This carrier holds the 96 polypropylene wells of a thermal-cycler plate, 12 by 8 at 9 mm pitch, centred on a 127.76 x 85.48 mm footprint whose 2.41 mm flange stands on the height datum. Each well is formed in place, shrinks 1.5% without bonding, has a 6.2 mm neck between a 7.8 mm rim seated at 9.2 mm and a 7.8 mm shoulder, and must neither turn nor pull out at 15 N; a 116 x 75 mm block enters 1 mm from below, 124.5 x 82.3 mm lids and 4 mm wide clips (two a side, 54 mm apart) reach 4.2 mm down from the top, and a 45-degree key fills 6 mm of the front left corner. Grippers squeeze it with 20 N, carriers stack every 9.2 mm, corner wells may shift 0.4 mm between 23 and 105 °C, and 2,000,000 are needed a year.

Heat picks the material: over 82 K, polycarbonate moves the corner wells 0.34 mm, while polypropylene would move them 0.72 mm. At this volume it is injection moulded, with 1.2 mm walls and 2 degrees of draft. The windows for the clips open to the top, so the mould needs no slides.

The deck thickens to 1.5 mm around the holes. A neck that shrinks leaves its hole loose, so a collar 7.1 mm across and 0.5 mm high stands under each hole for the shoulder to shrink onto. A 1.2 mm slot across the collar stops the well turning.

The skirt steps in 1.65 mm above the flange to pass inside the lids. The flange is then wider than the deck of the carrier below, so twelve ribs inside it carry the stack. They leave 118 x 76 mm for the block. Each thins to 0.7 mm at the skirt to avoid sink marks there; the 1.2 mm deck may still sink slightly over its 1.5 mm inner edge.

CAD program (FreeCAD, mm):

```python
"""Frame. Origin: the middle of the footprint, at the foot of the flange."""

import FreeCAD as App
import Part
from FreeCAD import Vector
from math import atan2, degrees, radians, sqrt, tan

LENGTH, WIDTH = 127.76, 85.48  # ANSI/SLAS 1 footprint, at the foot of the flange
COLUMNS, ROWS, PITCH = 12, 8, 9  # ANSI/SLAS 4 well positions, centred on the footprint
WALL = 1.2  # skirt and the deck's border, thick enough for PC to fill
DRAFT = 2
FRAME_H = 9.2  # also the pitch of a stack, in which the ribs stand on the deck below
FLANGE_H = 2.41  # ANSI/SLAS 3 short flange
LEDGE = 1.65  # keeps the skirt within the 124.5 x 82.3 that an SBS lid goes over
FLANGE_R, SKIRT_R = 2.5, 1.2  # corners in plan
EDGE_R, ROOT_R = 0.4, 0.2  # top edges; roots of the skirt and the ribs
CORNER_CUT = 7.3  # keys the plate, at H1
WINDOW_W, WINDOW_H, WINDOW_R, WINDOW_DRAFT = 5, 5.5, 0.5, 4
WINDOW_NOTCH = 1.5  # into the deck's edge, just past the skirt's inner face
WINDOW_SPAN = 54  # between the two windows of a side
PANEL_W, PANEL_L, PANEL_R, PANEL_DEPTH, PANEL_X = 6, 40, 0.5, 0.1, 57.5  # recess for a label
DIMPLE_D, DIMPLE_DEPTH, DIMPLE_DRAFT = 1.9, 0.3, 20  # keeps the gate's scar below the top of the deck
SCAR_D, SCAR_H = 1.2, 0.2  # what the gate leaves in the dimple
HOLE_D, DECK_T = 6.2, 1.5  # the deck is thicker where it holds the wells
COLLAR_D, COLLAR_H, COLLAR_DRAFT = 7.1, 0.5, 4  # under each hole; the well shrinks onto it and so has no play
KEY_W = 1.2  # a slot across the collar keys the well against turning
FIELD_R, FIELD_RUN = 4.5, 1.5  # corners of the thicker field, and its ramp to the border
INSIDE_R, CEILING_R = 0.8, 0.4
RIB_T, RIB_REACH, RIB_DRAFT = 1.5, 2, 0.5  # brace skirt and flange and carry a stack, outside the block's field
RIB_ROOT_T = 0.7  # the rib's thick edge leads the melt; it narrows toward the skirt, which then does not sink
RIB_PITCH, SIDE_RIBS, END_RIBS = 30, 4, 2  # none behind a gripper's pad
SLOPE = tan(radians(DRAFT))
DECK_INSET = LEDGE + (FRAME_H - FLANGE_H) * SLOPE
INNER_INSET = LEDGE + WALL - FLANGE_H * SLOPE  # the skirt's inner face, at the foot
RIB_INSET = INNER_INSET + RIB_REACH
HOLE_FOOT_D = HOLE_D + 2 * DECK_T * SLOPE
WELL_PLACES = [
    Vector((column - (COLUMNS - 1) / 2) * PITCH, (row - (ROWS - 1) / 2) * PITCH, 0)
    for column in range(COLUMNS)
    for row in range(ROWS)
]


def directions(corners):
    """For each corner, the directions of the side that arrives and the side that leaves."""
    sides = [(b - a).normalize() for a, b in zip(corners, corners[1:] + corners[:1])]
    return list(zip(sides[-1:] + sides[:-1], sides))


def moved_in(corners, distance):
    """The corners of a counterclockwise polygon after its sides move inward."""
    return [
        corner + (leaving - arriving) * (distance / arriving.cross(leaving).z)
        for corner, (arriving, leaving) in zip(corners, directions(corners))
    ]


def profile(corners, radius):
    """A closed wire round a counterclockwise polygon, its corners rounded unless the radius is 0."""
    if radius == 0:
        return Part.makePolygon(corners + corners[:1])
    arcs = []
    for corner, centre, (arriving, leaving) in zip(corners, moved_in(corners, radius), directions(corners)):
        start = centre + Vector(arriving.y, -arriving.x, 0) * radius
        middle = centre + (corner - centre).normalize() * radius
        end = centre + Vector(leaving.y, -leaving.x, 0) * radius
        arcs.append((start, middle, end))
    edges = []
    for arc, following in zip(arcs, arcs[1:] + arcs[:1]):
        edges.append(Part.Arc(*arc).toShape())
        edges.append(Part.LineSegment(arc[2], following[0]).toShape())
    return Part.Wire(edges)


def drafted(corners, radius, height, draft):
    """A prism that narrows away from its profile; a negative height goes down."""
    shrink = abs(height) * tan(radians(draft))
    far = [corner + Vector(0, 0, height) for corner in moved_in(corners, shrink)]
    return Part.makeLoft([profile(corners, radius), profile(far, max(radius - shrink, 0))], True, True)


def rectangle(x, y, z, width, length):
    """The corners of a rectangle centred on a point."""
    return [
        Vector(x - width / 2, y - length / 2, z),
        Vector(x + width / 2, y - length / 2, z),
        Vector(x + width / 2, y + length / 2, z),
        Vector(x - width / 2, y + length / 2, z),
    ]


def outline(inset, height=0):
    """The footprint with its cut corner, set in all round."""
    x, y = LENGTH / 2 - inset, WIDTH / 2 - inset
    cut = CORNER_CUT - inset * (2 - sqrt(2))
    return [
        Vector(-x + cut, -y, height),
        Vector(x, -y, height),
        Vector(x, y, height),
        Vector(-x, y, height),
        Vector(-x, -y + cut, height),
    ]


def block(inset, radius, bottom, top, edge_r):
    """A drafted block on the outline, with rounded top edges."""
    solid = drafted(outline(inset, bottom), radius, top - bottom, DRAFT)
    return solid.makeFillet(edge_r, [e for e in solid.Edges if abs(e.CenterOfMass.z - top) < 1e-5])


def windows(notch=WINDOW_NOTCH):
    """The eight notches for robot fingers and cover clips, open to the top."""
    notches = []
    for i in (-1, 1):
        for j in (-1, 1):
            side = rectangle(i * WINDOW_SPAN / 2, j * (WIDTH / 2 - DECK_INSET), FRAME_H, WINDOW_W, 2 * notch)
            end = rectangle(i * (LENGTH / 2 - DECK_INSET), j * WINDOW_SPAN / 2, FRAME_H, 2 * notch, WINDOW_W)
            notches.append(drafted(side, WINDOW_R, -WINDOW_H, WINDOW_DRAFT))
            notches.append(drafted(end, WINDOW_R, -WINDOW_H, WINDOW_DRAFT))
    return notches


def beside_rib(edge):
    """Whether an edge climbs the skirt's inner face, or rounds into the ceiling, at a rib's side."""
    centre = edge.CenterOfMass
    insets = LENGTH / 2 - abs(centre.x), WIDTH / 2 - abs(centre.y)
    return (
        centre.z > FLANGE_H
        and edge.BoundBox.ZLength > CEILING_R / 2
        and min(insets) < INNER_INSET + RIB_REACH / 2
        and max(insets) > 2 * CORNER_CUT  # not at the corners of the skirt
    )


def underside():
    """The room under the deck, stepped like the outside, less the ribs."""
    room = block(INNER_INSET, INSIDE_R, 0, FRAME_H - WALL, CEILING_R)
    room = room.fuse(block(WALL, FLANGE_R - WALL, 0, FLANGE_H - WALL, CEILING_R)).removeSplitter()
    top = FRAME_H - WALL
    corners = [  # from the footprint's edge, inward along X
        Vector(0, -RIB_ROOT_T / 2, top),
        Vector(INNER_INSET, -RIB_ROOT_T / 2, top),
        Vector(RIB_INSET, -RIB_T / 2, top),
        Vector(RIB_INSET, RIB_T / 2, top),
        Vector(INNER_INSET, RIB_ROOT_T / 2, top),
        Vector(0, RIB_ROOT_T / 2, top),
    ]
    rib = drafted(corners, 0, -top, RIB_DRAFT)
    ribs = []
    for angle, span, count in (
        (90, WIDTH, SIDE_RIBS),
        (270, WIDTH, SIDE_RIBS),
        (0, LENGTH, END_RIBS),
        (180, LENGTH, END_RIBS),
    ):
        for i in range(count):
            place = Vector(-span / 2, (i - (count - 1) / 2) * RIB_PITCH, 0)
            ribs.append(rib.translated(place).rotated(Vector(0, 0, 0), Vector(0, 0, 1), angle))
    room = room.cut(ribs)
    return room.makeFillet(ROOT_R, [e for e in room.Edges if beside_rib(e)])


def collar():
    """The slotted ring under a hole. Origin: on the axis, level with the top of the deck."""
    lean = COLLAR_H * tan(radians(COLLAR_DRAFT))
    foot = Vector(0, 0, -DECK_T - COLLAR_H)
    ring = Part.makeCone(COLLAR_D / 2 - lean, COLLAR_D / 2, COLLAR_H, foot)
    ring = ring.cut(Part.makeCone(HOLE_FOOT_D / 2 + lean, HOLE_FOOT_D / 2, COLLAR_H, foot))
    return ring.cut(Part.makeBox(PITCH, KEY_W, COLLAR_H, foot - Vector(PITCH / 2, KEY_W / 2, 0)))


# Flange and skirt
frame = block(0, FLANGE_R, 0, FLANGE_H, EDGE_R)
frame = frame.fuse(block(LEDGE, SKIRT_R, FLANGE_H, FRAME_H, EDGE_R)).removeSplitter()
ledge = [f for f in frame.Faces if abs(f.CenterOfMass.z - FLANGE_H) < 1e-4][0]
frame = frame.makeFillet(ROOT_R, min(ledge.Wires, key=lambda wire: wire.Length).Edges)
frame = frame.cut(underside())

# Windows and label panel
frame = frame.cut(windows())
panel = Part.Face(profile(rectangle(PANEL_X, 0, FRAME_H, PANEL_W, PANEL_L), PANEL_R))
frame = frame.cut(panel.extrude(Vector(0, 0, -PANEL_DEPTH)))

# Gate dimple and scar
dimple_floor = Vector(0, 0, FRAME_H - DIMPLE_DEPTH)
dimple_floor_r = DIMPLE_D / 2 - DIMPLE_DEPTH * tan(radians(DIMPLE_DRAFT))
frame = frame.cut(Part.makeCone(dimple_floor_r, DIMPLE_D / 2, DIMPLE_DEPTH, dimple_floor))
frame = frame.fuse(Part.makeCylinder(SCAR_D / 2, SCAR_H, dimple_floor))

# Well field, its holes and their collars
field = drafted(
    rectangle(0, 0, FRAME_H - WALL, COLUMNS * PITCH + 2 * FIELD_RUN, ROWS * PITCH + 2 * FIELD_RUN),
    FIELD_R + FIELD_RUN,
    -(DECK_T - WALL),
    degrees(atan2(FIELD_RUN, DECK_T - WALL)),
)
frame = frame.fuse(field).removeSplitter()
hole = Part.makeCone(HOLE_FOOT_D / 2, HOLE_D / 2, DECK_T, Vector(0, 0, FRAME_H - DECK_T))
frame = frame.cut([hole.translated(place) for place in WELL_PLACES])
ring = collar().translated(Vector(0, 0, FRAME_H))
frame = frame.multiFuse([ring.translated(place) for place in WELL_PLACES]).removeSplitter()

result = frame
Part.show(result)
```
